Datum: outer face of the machine's left wall, its front reference line and the floor; x inward, y back, z up.
- Leads water at 690 bar (relief valve 760) and 59 l/min from a wall fitting to a valve manifold.
- Start: level ferrule fitting, pipe stop at (28, 130, 1,100), pipe leaving along x.
- End: upright ferrule fitting, pipe stop at (635, 1,630, 1,720), pipe arriving from above. Both fittings take a 22 mm pipe and have a 12 mm bore.
- One clamp holds it at (192, 920, 2,000), where it runs along y.
- A spray chamber fills the space behind y 477 up to z 1,603. A beam at x 460 to 580 reaches z 1,840.
- 20 a year.

Every joint at this pressure is a place to leak, so the pipe is one piece from fitting to fitting, bent cold and without a weld.

I choose cold-drawn 316 tube, 22 × 5. Its bore of 12 matches the fittings, and the water runs at 8.7 m/s. At 760 bar the bore sees √3 · 76 · 121/(121 − 36) = 187 MPa, against a yield of about 500 for cold-drawn tube.

The route keeps to the three main directions: in from the wall, up in front of the chamber, back over it at 2,000 mm, across above the beam, and down to the manifold. That makes four bends of 90°, all with a radius of 44 mm, or twice the diameter, so one bending tool does them. The tube is about 3,210 mm long before bending. Straight lengths at both ends leave room for the ferrules and their nuts.

The part in FreeCAD (millimetres):

```python
"""Cell jet pipe. The outer face of the left wall is at x = 2950 here; y and z count from the brief's datum."""

import math

import FreeCAD as App
import Part
from FreeCAD import Vector

SKIN = 2
FRAME_TUBE = 40
CELL_X0 = 2950
CELL_W = 2400
CELL_X = CELL_X0 + CELL_W / 2
WALL_PIPE_Z, JET_PIPE = 1100, (2800, 130)  # x of the pipe outside the wall, y at which it passes through
TABLE_Y = 480
BEAM_H = 200
COLUMN_VS = (1150, 1690)
WAY_Z = 1840
MANIFOLD_U = -340


def bent_pipe(route, d, wall, radius):
    """A pipe along route, whose corners are all square."""
    edges = []
    start = route[0]
    for before, corner, after in zip(route, route[1:], route[2:]):
        back = (before - corner).normalize()
        ahead = (after - corner).normalize()
        bend_start = corner + back * radius
        bend_middle = corner + (back + ahead) * (radius * (1 - math.sqrt(0.5)))
        bend_end = corner + ahead * radius
        edges.append(Part.makeLine(start, bend_start))
        edges.append(Part.Arc(bend_start, bend_middle, bend_end).toShape())
        start = bend_end
    edges.append(Part.makeLine(start, route[-1]))
    path = Part.Wire(edges)

    outer, inner = [
        path.makePipeShell([Part.Wire(Part.makeCircle(r, route[0], route[1] - route[0]))], True, False)
        for r in (d / 2, d / 2 - wall)
    ]
    return outer.cut(inner)


CELL = Vector(CELL_X, TABLE_Y, 0)  # on the floor at the middle of the machine's width; the manifold is placed from here
TIE_Z = WAY_Z - BEAM_H
MANIFOLD = CELL + Vector(MANIFOLD_U, COLUMN_VS[0], TIE_Z)
MANIFOLD_INLET = Vector(-225, 0, 60)
STAY_REACH = CELL_X0 - JET_PIPE[0]


def at_height(point, z):
    return Vector(point[0], point[1], z)


def span(start, end, z, *between):
    """Up from start to the height z, over the points between, and straight up or down to end."""
    return [start, *(at_height(p, z) for p in (start, *between, end)), end]


CELL_PIPE_X, CELL_PIPE_Z = CELL_X0 + SKIN + FRAME_TUBE + STAY_REACH, 2000

# diameter, wall, bend radius, route
d, wall, radius, route = 22, 5, 44, [
    Vector(CELL_X0 + 28, JET_PIPE[1], WALL_PIPE_Z),
    *span(
        Vector(CELL_PIPE_X, JET_PIPE[1], WALL_PIPE_Z),
        MANIFOLD + MANIFOLD_INLET + Vector(0, 0, 20),
        CELL_PIPE_Z,
        (CELL_PIPE_X, MANIFOLD.y),
    ),
]

result = bent_pipe(route, d, wall, radius)
Part.show(result)
```
